- Holds and seals the end of a plastic gas tube on an elbow at the front of a vacuum pump.
- Datum: the elbow's screw axis; distances run along the tube.
- Elbow: body out to 9.2 mm; thread M10 × 1 from 10.7 to 15 mm; then a nipple 7 mm across, which from 18 to 21.5 mm narrows to 5.8 mm.
- Tube: 8 mm outside, 1 mm wall. Its end is widened over the nipple to 8.7 mm once this part is on the tube.
- The seal is made by wedging the tube's wall against the nipple's cone. It must be possible to tighten it further later.
- Room: the pump's front is 10 mm from the tube's axis.
- Pull on the tube: π/4 × 8² × 0.1 = 5 N at 1 bar.
- Tightened by hand, indoors at 10 to 40 °C.
- Two a pump make 6,000 a year.

The load is 5 N and fingers do the tightening, so plastic is enough. I mould the nut in acetal, with a core that unscrews to form the thread.

The 8.2 mm bore slides over the tube but can't pass its widened end. Inside, a cone narrows from the thread to this bore. With the nut's open end at 10 mm, the edge where cone and bore meet stands at 19 mm, beside the nipple's cone. There the gap is 4.1 − 3.33 = 0.77 mm, less than the tube's wall, so the edge bites into the tube and seals it.

The thread is 6 mm deep and the elbow fills 5 of it. The last millimetre leaves room for tightening again, by the 0.8 mm up to the elbow's body.

The body is 14.5 mm across, which leaves 2.25 mm of wall outside the thread. Six round ribs bring it to 16.3 mm and give the fingers a grip. They still clear the pump's front by 1.8 mm. The outside tapers slightly, so that the nut leaves the mould.

CAD program (CadQuery, mm):

```python
"""Tube nut. It slides on the tube; its cone wedges the flared end onto the elbow's cone.

z = 0 is the nut's open end, 10 mm from the elbow's screw axis; z runs along the tube, away from the elbow.
"""

import cadquery as cq

SPIGOT_D = 10
SPIGOT_L = 15
NUT_FROM = 10
NUT_L = 10.5
NUT_D = 14.5
NUT_BORE = 8.2
NUT_LIP = 1.5
NUT_THREAD_L = SPIGOT_L - NUT_FROM + 1  # a turn is left for tightening further


def turned(points):
    """An (r, z) outline, revolved about z."""
    return cq.Workplane("XZ").polyline(points).close().revolve(360, (0, 0, 0), (0, 1, 0))


body = cq.Workplane(obj=cq.Solid.makeCone(NUT_D / 2, NUT_D / 2 - 0.2, NUT_L))
rib = cq.Solid.makeCone(1.5, 1.3, NUT_L)
ribs = (
    cq.Workplane("XY")
    .polarArray(NUT_D / 2 - 0.6, 0, 360, 6)
    .eachpoint(lambda loc: rib.moved(loc))
)
bore = turned([(0, 0), (SPIGOT_D / 2, 0), (SPIGOT_D / 2, NUT_THREAD_L), (NUT_BORE / 2, NUT_L - NUT_LIP), (NUT_BORE / 2, NUT_L), (0, NUT_L)])

result = body.union(ribs).cut(bore)
```
